Users of a bench pump set its speed by hand, with this part on the shaft of a potentiometer. Distances count from the front panel's outer face.

- **Shaft:** plain and round, 6 mm across, ending at 18 mm.
- **Behind it:** the potentiometer's threaded bush ends at 5.5 mm and doesn't turn.
- **Scale:** its lines start 16 mm from the shaft's axis and must stay in sight. The user must see which line is set.
- **Motion:** 300 degrees between the potentiometer's stops, against about 10 N mm.
- **Fitting:** the pointer must be brought into line with the scale when the part is fitted, as the shaft has no flat.
- **Surroundings:** wet or gloved fingers; wiped with water or 70% ethanol.
- **Number:** 2,000 a year.

A round shaft without a flat lets the knob sit at any angle, so an M3 set screw holds it once its mark agrees with the scale. The screw goes in from the side, 5 mm from the rear face.

The knob is turned from aluminium 6061 and anodised. It is 26 mm across, which leaves 3 mm between its rim and the scale's lines. Turning it takes only 10 / 13 = 0.8 N at the rim, so the rim is left smooth. Both ends have a 1 mm chamfer.

The 6 mm bore is 12 mm deep in a length of 16 mm and is closed at the front. With the rear face 7 mm from the panel, the shaft enters by 11 mm and the fixed bush is cleared by 1.5 mm. A drilled dot, 2 mm wide and 9 mm from the axis, shows the setting. It lies opposite the set screw.

CAD program (build123d, mm):

```python
"""Knob. z = 0 is its rear face, 7 mm in front of the panel's outer face; +Z points away from the panel."""

from build123d import *

UP = (Align.CENTER, Align.CENTER, Align.MIN)
POT_SHAFT = 6
KNOB_D = 26
KNOB_L = 16
KNOB_BORE = 12
KNOB_SCREW = 5


def ends(part):
    """The edges of a part's lowest and highest face."""
    levels = part.edges().filter_by(GeomType.CIRCLE).group_by(Axis.Z)
    return levels[0] + levels[-1]


KNOB_MARK = (0, KNOB_D / 2 - 4)

with BuildPart() as knob:
    Cylinder(KNOB_D / 2, KNOB_L, align=UP)
    chamfer(ends(knob), 1)
    Cylinder(POT_SHAFT / 2, KNOB_BORE, align=UP, mode=Mode.SUBTRACT)
    with Locations((*KNOB_MARK, KNOB_L)):  # index dot
        Hole(1, 1)
    with Locations(Plane.XZ.offset(KNOB_D / 2) * Pos(0, KNOB_SCREW)):  # M3 set screw
        Hole(1.5, KNOB_D / 2)

result = knob.part
```
